This is the middle third of a load tray's floor, and the hatch over the battery. A casualty or stores lie on it, and it comes off for service.

Measured from its own centre:
- It rests on a ledge round an opening 413 mm long and 496 mm wide.
- Tray rims stand 556 mm apart, and it has to drop between them. The neighbouring panels' joints are 483 mm apart.
- Twelve M6 threads in the ledge: at 220.5 and 73.5 mm fore and aft with 263 mm to each side, and at 220.5 mm fore and aft with 87.7 mm to each side.
- A foam seal lies on the ledge, held to 2 mm by the threads' 13 mm heads.
- Load: the full 3,000 N may stand on this panel alone.
- One person lifts it out, in rain and mud. 20 a year.

One person has to lift this out, yet it may carry everything. I choose flat 5052-H32 aluminium, 4 mm thick, at 2.8 kg.

Spread over the opening, 3,000 N is 0.0146 N/mm². For a plate held up along its edges the stress is about 0.38 x 0.0146 x 413² / 4² = 59 MPa, well inside what this alloy bears, and it sags about 6 mm. A 2 mm steel sheet would weigh 4.2 kg and sag 2.7 times as far.

The panel is 481 x 552 mm. That leaves 1 mm to each joint and 2 mm to each rim. Holes of 7.5 mm give the M6 screws room for what welding does to the ledge. Corners are rounded to 4 mm for the hands that lift it. Outline and holes are one laser job, and no bend is needed.

A bare panel gives hands no hold: its top is flat, and foam fills the 2 mm under its edges. So it has two flat webbing loops, each 180 mm long between two closed-end 4.8 mm rivets with washers. The rivets stand 120 mm apart, and the slack lets a loop rise about 40 mm over the width of a hand. Their four holes, of 4.9 mm, are at 60 mm fore and aft with 220 mm to each side, where the rivets clear the ledge. Water can still creep through the webbing and down a rivet's shank, so each rivet is set in polyurethane sealant.

The model, in CadQuery:

```python
"""Middle deck. x runs to the tail from the drone's front axle, so the panel's centre lies at x = 1524.5, y = 0; its underside is z = 0."""

import cadquery as cq

COVER_HOLE = 7.5  # for M6 screws into a weldment
FRAME_HALF = 298
DECK_T = 4
DECK_JOINTS, DECK_INSET, DECK_SCREW_INSET = (1283, 1766), 22, 35
STRIP_SCREW = 21
DECK_SPANS = 3
LOOP_RIVET_AT, LOOP_RIVET_HOLE = (60, 220), 4.9  # two webbing loops to lift it by; closed-end 4.8 rivets, set in sealant

start, end = DECK_JOINTS[0] + 1, DECK_JOINTS[1] - 1
screw_length = DECK_JOINTS[1] - DECK_JOINTS[0] - 2 * STRIP_SCREW
screw_width = 2 * (FRAME_HALF - DECK_SCREW_INSET)

result = (
    cq.Workplane("XY", origin=((start + end) / 2, 0, 0))
    .rect(end - start, 2 * (FRAME_HALF - DECK_INSET))
    .extrude(DECK_T)
    .edges("|Z")
    .fillet(4)
    # screws along both sides
    .faces(">Z")
    .workplane()
    .rarray(screw_length / DECK_SPANS, screw_width, DECK_SPANS + 1, 2)
    .hole(COVER_HOLE)
    # screws along the joints
    .faces(">Z")
    .workplane()
    .rarray(screw_length, screw_width / DECK_SPANS, 2, 2)
    .hole(COVER_HOLE)
    # rivets of the webbing loops
    .faces(">Z")
    .workplane()
    .rarray(2 * LOOP_RIVET_AT[0], 2 * LOOP_RIVET_AT[1], 2, 2)
    .hole(LOOP_RIVET_HOLE)
)
```
